Each of six cylinders has four valves that close against a cast iron head. Iron alone would wear away on dry gas fuel, so the head gets separate seats, one design for inlet and exhaust.

Heights are from the head's fire face, upward. The valve's head is 44 in diameter and lies flush with that face. Its rim is 2 high, and from there a 45° face runs in to 36 diameter at height 6. The port behind is 36 wide. The fire deck is 14 thick, and you may sink at most 10 into it. Valve centres are 60 and 64 apart, and at least 10 of iron must stay between pockets.

Firing pressure is 7.5 MPa. Exhaust seats run at about 400 °C. The yearly need is 3600.

H13 keeps its hardness at exhaust heat, where plain hardened steel goes soft. The ring is turned from tube, hardened to 48 HRC, then ground outside and on the seat.

It is 48 outside and 8 high, which leaves 12 mm of iron between neighbours. The bore is 36, like the port. The 45° seat runs from 44.4 to 36 diameter, so the whole valve face bears. At 7.5 MPa the valve presses with 11.4 kN over 503 mm², or 23 MPa.

The ring is 0.08 larger than its 48 pocket. It runs hotter than the iron around it, so its grip tightens in service. A slim bevel on the inner end leads it in from the fire face. At that face the wall is still 1.8 thick outside the valve's rim.

The part in FreeCAD (millimetres):

```python
"""Seat insert."""

import FreeCAD as App
import Part
from FreeCAD import Vector

PRESS = 0.04
VALVE_D = 44
INSERT_D = 48
INSERT_H = 8
THROAT_D = VALVE_D - 8

SEAT = [(VALVE_D / 2 + 0.2, 0), (VALVE_D / 2 + 0.2, 1.8), (THROAT_D / 2, 6)]

r = INSERT_D / 2 + PRESS
profile = [*SEAT, (THROAT_D / 2, INSERT_H), (r - 0.6, INSERT_H), (r, INSERT_H - 1.5), (r, 0)]
points = [Vector(x, 0, z) for x, z in profile]
face = Part.Face(Part.makePolygon(points + points[:1]))

result = face.revolve(Vector(0, 0, 0), Vector(0, 0, 1), 360)
Part.show(result)
```
